- Removable rear panel of a delivery robot's electronics bay. Fitters take it off to reach the battery, using one hand tool from outside.
- Millimetres from the robot's centre and the floor, y rearward.
- Fills the gap between seams at x = ±158 and heights 195 and 525; seams 1 wide. Outer face bowed, about 247 from the centre at the foot and 234 at the top.
- Two frame posts offer faces at y = 180, with M5 threads at x = ±112, heights 290 and 480.
- Carries an 80 × 80 × 25 fan (four M4 on a 71.5 square), a main switch and a brake-release handle, both for 22.3 holes, worked from outside by anyone.
- The bay gives off about 80 W. Wiped daily. 25 a year.

The panel needs a bowed face, deep pillars and seats for three fittings. Sintered PA12 gives all of that in one piece, without a tool.

Four 18 mm pillars run from the skin to the posts at y = 180. The screws sit deep in them, 4 mm from the post, so they clamp a short length of plastic and the skin isn't bent. All four are driven from the rear.

The fan sits on a flat pad at y = 214, centred on (-45, 420), with threaded inserts for its screws. Seven slots 4.5 mm wide open over it. Eight more, each 70 mm long, lie lower, at heights 290 to 314. Both groups are in this one wall, less than 80 mm apart, so a fan that blows out would draw much of its air straight up from the lower slots and leave the front of the bay warm. It must be mounted to blow in: the stream then runs forward through the bay and comes back to the lower slots. Whether that keeps the front of the bay cool enough at 80 W is still to be measured.

Switch and handle stand one above the other at x = 65, 58 mm apart. Each has a round recess 44 mm across with a flat 4 mm floor, because a 22 mm fitting can't clamp on a curved face. The wall is 3.5 mm, with edges turned in to 16.

The part in FreeCAD (millimetres):

```python
"""Service panel."""

import math
import FreeCAD as App
import Part
from FreeCAD import Vector

UP = Vector(0, 0, 1)
BACK = Vector(0, 1, 0)
CORNERS = ((1, 1), (-1, 1), (-1, -1), (1, -1))
CLEAR = {2.5: 2.9, 3: 3.4, 4: 4.5, 5: 5.5, 6: 6.6, 8: 9}
FAR = 400
BASE_ROWS = [
    (70, 285, 259, 2400, 2400, 198, 173, 103),
    (110, 283, 255, 1900, 1900, 200, 168, 101),
    (150, 281, 251, 1400, 1500, 203, 160, 96),
    (190, 279, 248, 1060, 1250, 206, 151, 87),
    (230, 276, 245, 840, 1080, 208, 145, 73),
    (270, 273, 242, 680, 990, 208, 142, 53),
    (310, 271, 240, 580, 940, 208, 142, 29),
    (350, 269, 238, 520, 920, 208, 142, 10),
    (390, 268, 236, 485, 900, 208, 142, 0),
    (430, 267, 235, 465, 890, 208, 142, 0),
    (470, 266, 234, 455, 885, 208, 142, 0),
    (510, 265, 234, 450, 880, 208, 142, 0),
    (550, 265, 234, 450, 880, 208, 142, 0),
]
CORNER_FULLNESS, LOBE_BLEND = 30, 8
STATIONS = (0, 8, 15, 20, 24, 28, 32, 36, 40, 44, 48, 52, 56, 60, 65, 71, 80)
WALL = 3.5
RIB = 16
SEAM = 1
LOW_SEAM = 195
END_SEAM = 158
LOAD_Z = 520
DECK_T = 5
LOAD_TOP = LOAD_Z + DECK_T
POST = 30
LOWER_POST_AT = (112, 165)
PANEL_HOLE = 22.3
SERVICE_SCREW_Z = (290, 480)
FAN_AT, FAN, FAN_PITCH, FAN_SEAT_Y = (-45, 420), (80, 25), 71.5, 214
SWITCH_AT, SWITCH_SEAT_Y = (65, 420), 222
RELEASE_AT = (65, 478)


def four(x, y):
    return [(i * x, j * y) for i, j in CORNERS]


def polar(r, angle):
    return r * math.cos(math.radians(angle)), r * math.sin(math.radians(angle))


def block(x, y, z):
    return Part.makeBox(x[1] - x[0], y[1] - y[0], z[1] - z[0], Vector(x[0], y[0], z[0]))


def rod(d, start, way, length):
    return Part.makeCylinder(d / 2, length, Vector(*start), way)


FAN_SCREWS = [(FAN_AT[0] + u, FAN_AT[1] + v) for u, v in four(FAN_PITCH / 2, FAN_PITCH / 2)]


def reach(c, s, x, y, r):
    """How far the ray (c, s) from the robot's axis runs to the far side of a circle."""
    along = c * x + s * y
    square = r * r - x * x - y * y + along * along
    return along + math.sqrt(square) if square > 0 else 0


def girth(angle, width, depth, end_r, side_r, *lobe):
    """Radius of a section: bowed ends and sides that meet in full corners, blended into a lobe."""
    c, s = abs(math.cos(math.radians(angle))), abs(math.sin(math.radians(angle)))
    end = reach(c, s, 0, depth - end_r, end_r)
    side = reach(c, s, width - side_r, 0, side_r)
    r = (end ** -CORNER_FULLNESS + side ** -CORNER_FULLNESS) ** (-1 / CORNER_FULLNESS)
    return r + LOBE_BLEND * math.log1p(math.exp((reach(c, s, *lobe) - r) / LOBE_BLEND))


def on_skin(angle, z, inset, row):
    """The point of the skin in that direction, moved inward square to the section."""
    before, here, after = [Vector(*polar(girth(angle + step, *row), angle + step), z) for step in (-1, 0, 1)]
    return here + UP.cross(after - before).normalize() * inset


HALF_TURN = (*STATIONS, 90, *(180 - a for a in STATIONS[::-1]))


def skin(rows, inset):
    sections = []
    for z, *row in rows:
        halves = []
        for start, way in ((0, 1), (180, -1)):
            points = [on_skin(start + a, z, inset, row) for a in HALF_TURN]
            speed = math.radians(abs(points[0].x))
            curve = Part.BSplineCurve()
            curve.interpolate(
                Points=points,
                Parameters=[float(a) for a in HALF_TURN],
                InitialTangent=Vector(0, way * speed, 0),
                FinalTangent=Vector(0, -way * speed, 0),
            )
            halves.append(curve.toShape())
        sections.append(Part.Wire(halves))
    return Part.makeLoft(sections, True, False, False, 8)


def base(inset=0.0):
    return skin(BASE_ROWS, inset)


def rounded_window(x, z, w, h, r, y):
    window = block((x - w / 2, x + w / 2), y, (z - h / 2, z + h / 2))
    corners = [e for e in window.Edges if abs(e.tangentAt(e.FirstParameter).y) > 0.9]
    return window.makeFillet(r, corners)


def panel(body, region, inside):
    """The skin within region(0): a wall with a rib all round, and with the lugs and housings of inside."""
    shell = region(0).common(body())
    shell = shell.cut(body(RIB))
    shell = shell.cut(region(WALL).common(body(WALL)))
    limit = body(WALL / 2)
    return shell.fuse([feature.common(limit) for feature in inside]).removeSplitter()


def end_region(g):
    half = END_SEAM - SEAM / 2 - g
    return block((-half, half), (100, FAR), (LOW_SEAM + SEAM / 2 + g, LOAD_TOP - SEAM / 2 - g))


SERVICE_SEAT = LOWER_POST_AT[1] + POST / 2
SERVICE_SCREWS = [(x, z) for z in SERVICE_SCREW_Z for x in (-LOWER_POST_AT[0], LOWER_POST_AT[0])]

features = [rod(18, (x, SERVICE_SEAT, z), BACK, 60) for x, z in SERVICE_SCREWS]
features.append(rounded_window(*FAN_AT, FAN[0] + 4, FAN[0] + 4, 6, (FAN_SEAT_Y, FAR)))
features += [rod(52, (x, SWITCH_SEAT_Y - 4, z), BACK, 30) for x, z in (SWITCH_AT, RELEASE_AT)]
vents = [rounded_window(FAN_AT[0], FAN_AT[1] + 8 * k, 2 * math.sqrt(35**2 - (8 * k) ** 2), 4.5, 2, (200, FAR)) for k in range(-3, 4)]
vents += [rounded_window(x, SERVICE_SCREW_Z[0] + 8 * k, 70, 4.5, 2, (200, FAR)) for x in (-45, 45) for k in range(4)]

shell = panel(base, end_region, features)
shell = shell.cut(rod(FAN[0] - 4, (FAN_AT[0], FAN_SEAT_Y, FAN_AT[1]), BACK, 8))
shell = shell.cut(vents)
shell = shell.cut([rod(5, (x, FAN_SEAT_Y, z), BACK, 9) for x, z in FAN_SCREWS])
for d, y in ((CLEAR[5], 0), (11, 4)):
    shell = shell.cut([rod(d, (x, SERVICE_SEAT + y, z), BACK, 60) for x, z in SERVICE_SCREWS])
for d, y in ((PANEL_HOLE, 5), (44, 0)):
    shell = shell.cut([rod(d, (x, SWITCH_SEAT_Y - y, z), BACK, 30) for x, z in (SWITCH_AT, RELEASE_AT)])

result = shell.removeSplitter()
Part.show(result)
```
